A holding magnet keeps the turbine's safety trip cocked, and we need the piece that holds the magnet. It stands on a flat steel plate, 10 mm thick.

The magnet is a cylinder, 100 mm in diameter and 43 long, with an M10 thread 17 deep in the middle of its back. Its axis runs parallel to the plate, 76 mm above the plate's surface. The magnet's face holds an armature plate on a latch arm; the armature can rock to lie flat.

The trip's spring pulls the magnet away from its support with 1800 N for weeks on end. At 3600 N the armature tears off, so more than that can't occur. A sheet guard covers everything 161 mm above the plate. The station is damp but there is no spray here. We build 40 turbines a year, with one magnet each.

The magnet hangs on one central screw and pulls square to its back, so a flat upright plate behind it is enough. It is laser-cut from 12 mm S235, drilled, welded to the base plate along its straight foot, and painted.

The screw hole is 76 mm above the foot, and the plate is 90 mm wide. At the foot, the worst pull gives 3600 × 76 / (90 × 12² / 6) = 127 MPa, about half the yield strength. In 8 mm plate it would be 285 MPa, above the 235 MPa at which this steel yields.

Under the steady 1800 N the magnet moves by about 0.1 mm and tilts slightly. That does no harm, because the armature rocks with it.

The hole is 11 mm for the M10 screw. The plate ends 35 mm above it, 111 mm from the foot and well under the guard, with its two free corners rounded to 30 mm.

The part in CadQuery (millimetres):

```python
"""Magnet bracket. X points up from the base plate, on which the foot stands at x = -76; the magnet's back lies against z = 0, with its axis through the origin"""

import cadquery as cq

LEVER_T = 20
TRIP_OUT = 250
TRIP_EYE_W = 20
LATCH_OUT = TRIP_OUT + TRIP_EYE_W / 2 + 1
MAGNET_TAP = (10, 17)
MAGNET_BRACKET = (90, 12)
BRACKET_OUT, BRACKET_T = 185, 10
CLEARANCE = {4: 4.3, 5: 5.5, 6: 6.6, 8: 9, 10: 11, 12: 13.5, 16: 17.5, 20: 22}

(wide, thick), foot = MAGNET_BRACKET, BRACKET_OUT + BRACKET_T - LATCH_OUT - LEVER_T / 2

bracket = (
    cq.Workplane("XY", origin=(foot, 0, 0))
    .box(35 - foot, wide, thick, centered=(False, True, False))
    .edges("|Z and >X")
    .fillet(30)
    .faces(">Z")
    .workplane(origin=(0, 0, 0))
    .hole(CLEARANCE[MAGNET_TAP[0]])
)

result = bracket
```
